Design the rod and piston of a small double-acting damper for a prosthetic ankle. Heights run along the rod from its lower pivot.

- Rod eye: M12 x 0.75 thread, from 12.5 to 18.5.
- Gland: 12 mm guide bush and seal; inner face at 56.5, with a well 20 across down to 48.5.
- Barrel: 30 mm bore, glide ring 30 x 25 x 2.2. The piston must meet the gland after 6.7 mm of travel.
- Valve: screws in from above at 70.2 with M11 x 0.75, centred on a 14 mm pilot 1.5 long. Oil from the lower chamber must reach its centre, where a spring 4.6 across stands.
- Compensator: a floating piston for a 7.5 mm bore, running between 10.5 and 54.5 inside the rod. Each chamber reaches it through its own press-in check valve, 3 x 4.

Load: 8.3 kN of push, 12 kN at full extension, up to 6.3 kN of pull; 207 bar. One per leg, 800 legs a year.

With a compensator inside, the rod is a tube, and its wall decides the material. The weakest section is the neck behind the thread: 10.9 mm outside, 7.5 inside and cut by the spanner flats, about 46 mm². At 12 kN that is 260 MPa, so I take stainless 420, turned from bar that is hardened and tempered to 33 HRC, with the running length hardened further and ground. Annealed bar yields at about 345 MPa, too near for a neck that is loaded at each step. Arcs of 5 mm radius shape the neck. The gland's seal and guide bush go on over the thread. At its full 12 mm it would stand 0.03 over the rod, so it is turned to 6g with its crests at 11.92, 0.05 under the rod, and they pass.

Rod and piston are one piece, which saves a loaded thread. The piston is 29.8 mm across and 7 thick, with its lower face at 63.2, so it meets the gland after 6.7 mm. Below it an 18 mm hub makes room for the valve's thread and dips into the gland's well at the end of travel.

Four 2.2 mm cross holes in the hub lead oil to the valve. One check valve sits on the axis under the spring's pocket. The other sits in a seat slanted by 25° from the piston's top, and a 1 mm drilling joins it to the compensator's bore.

The model, in CadQuery:

```python
"""Piston rod."""

import cadquery as cq

STROKE_OUT = 6.7
RUNNING = 0.03
ROD_D = 12 - RUNNING
EYE_FLOOR = 10.5
EYE_TOP = 18.5
VENT_D = 1.5
ROD_CREST_D = 11.92  # the M12 x 0.75 thread is turned to 6g, under the rod's size: the gland's seal and guide bush go on over it
ROD_NECK_D = 11
ROD_NECK_R = 5
ROD_NOSE = 2
ROD_FLATS = (10, 19.9, 24)
FLAT_RUN_OUT = 2.6
LOWER_FLOOR = 56.5
PISTON_S, PISTON_D, PISTON_H, PISTON_GROOVE = LOWER_FLOOR + STROKE_OUT, 29.8, 7, (25, 2.4, 2.2)
VALVE_S = PISTON_S + PISTON_H  # the piston's top; the floors and ports below it are measured from here
PISTON_HUB_D, PISTON_HUB_H, ROD_FILLET, PISTON_FLOOR, PISTON_PORT_D, PISTON_PORT_Z, CHECK_D, CHECK_L = 18, 6.5, 2, -10.5, 2.2, -9.2, 3, 4
CAVITY_D, CAVITY_FLOOR, SPRING_POCKET_D, VALVE_TAP_DEPTH = 10.3, -9.3, 5.2, 8.1
FEED_R, FEED_TURN, FEED_SLANT, FEED_SINK, FEED_STEP, FEED_D, FEED_L = 11, 45, 25, 0.8, (1.2, 4), 1, 18  # the drilling from the piston's top down to the compensator
VALVE_THREAD = 11
VALVE_PILOT_D = 14
PILOT_L = 1.5
RESERVE_BORE = 7.5
RESERVE_END = 54.5


def hole(mouth, d, depth, above=0):
    """A drill that goes down into the mouth's plane, from a height above it."""
    return cq.Workplane(mouth).workplane(offset=above).circle(d / 2).extrude(-depth)


def cross_hole(d, z, plane, length=60):
    return cq.Workplane(plane, origin=(0, 0, z)).circle(d / 2).extrude(length / 2, both=True)


def flat(across, z0, z1, run_out):
    """The cutter for the spanner flat which faces +x."""
    return (
        cq.Workplane("XY", origin=(across, 0, (z0 + z1) / 2))
        .box(across, 2 * across, z1 - z0 + 2 * run_out)
        .edges("|Y")
        .fillet(run_out)
    )


FEED = cq.Location((0, 0, 0), (0, 0, 1), FEED_TURN) * cq.Location((FEED_R, 0, VALVE_S), (0, 1, 0), FEED_SLANT)  # z points out of the piston's top

# Each chamber reaches the compensator through a check valve that is open at rest, so that the oil can grow and shrink. Load shuts the loaded
# chamber's valve, and the other chamber is fed through its own. The upper chamber's, which holds the lock, shuts tight. The lower chamber's
# has a bleed, through which the oil that a step has drawn, and what it grows by as it warms, goes back to the compensator.
hub, floor, thread = PISTON_S - PISTON_HUB_H, VALVE_S + PISTON_FLOOR, EYE_FLOOR + ROD_NOSE
rod = (
    cq.Workplane("XZ")
    .moveTo(RESERVE_BORE / 2, EYE_FLOOR + 1)
    .lineTo(RESERVE_BORE / 2 + 0.3, EYE_FLOOR)
    .lineTo(ROD_NECK_D / 2, EYE_FLOOR)
    .lineTo(ROD_NECK_D / 2, thread)
    .lineTo(ROD_CREST_D / 2, thread + 0.5)
    .lineTo(ROD_CREST_D / 2, EYE_TOP - 0.8)
    .radiusArc((ROD_NECK_D / 2, EYE_TOP + 1.4), ROD_NECK_R)
    .radiusArc((ROD_D / 2, EYE_TOP + 4.4), ROD_NECK_R)
    .lineTo(ROD_D / 2, hub - ROD_FILLET)
    .radiusArc((ROD_D / 2 + ROD_FILLET, hub), ROD_FILLET)
    .lineTo(PISTON_HUB_D / 2, hub)
    .lineTo(PISTON_HUB_D / 2, PISTON_S - 0.8)
    .radiusArc((PISTON_HUB_D / 2 + 0.8, PISTON_S), 0.8)
    .lineTo(PISTON_D / 2 - 0.4, PISTON_S)
    .lineTo(PISTON_D / 2, PISTON_S + 0.4)
    .lineTo(PISTON_D / 2, VALVE_S - 0.4)
    .lineTo(PISTON_D / 2 - 0.4, VALVE_S)
    .lineTo(VENT_D / 2, VALVE_S)
    .lineTo(VENT_D / 2, RESERVE_END)
    .lineTo(RESERVE_BORE / 2, RESERVE_END)
    .close()
    .revolve(360, (0, 0, 0), (0, 1, 0))
)

groove = (
    cq.Workplane("XY", origin=(0, 0, PISTON_S + PISTON_GROOVE[1]))
    .circle(PISTON_D)
    .circle(PISTON_GROOVE[0] / 2)
    .extrude(PISTON_GROOVE[2])
)
rod = rod.cut(groove)

top = cq.Plane.XY(origin=(0, 0, VALVE_S))
rod = (
    rod.cut(hole(top, VALVE_PILOT_D, PILOT_L + 0.3))
    .cut(hole(top, VALVE_THREAD, VALVE_TAP_DEPTH))
    .cut(hole(top, CAVITY_D, -CAVITY_FLOOR))
    .cut(hole(top, SPRING_POCKET_D, -PISTON_FLOOR))
)

feed = cq.Plane(FEED)
for mouth, depth in ((cq.Plane.XY(origin=(0, 0, floor)), CHECK_L), (feed, FEED_SINK + CHECK_L)):
    rod = rod.cut(hole(mouth, CHECK_D, depth + 0.5, above=1))
    rod = rod.cut(hole(mouth, CHECK_D - 0.1, depth))  # the oil presses the check valve onto this bore's floor
rod = rod.cut(hole(feed, FEED_STEP[0], FEED_SINK + CHECK_L + FEED_STEP[1]))
rod = rod.cut(hole(feed, FEED_D, FEED_L))

spanner_flat = flat(*ROD_FLATS, FLAT_RUN_OUT)
rod = rod.cut(spanner_flat).cut(spanner_flat.mirror("YZ"))

for plane in ("YZ", "XZ"):
    rod = rod.cut(cross_hole(PISTON_PORT_D, VALVE_S + PISTON_PORT_Z, plane))

result = rod
```
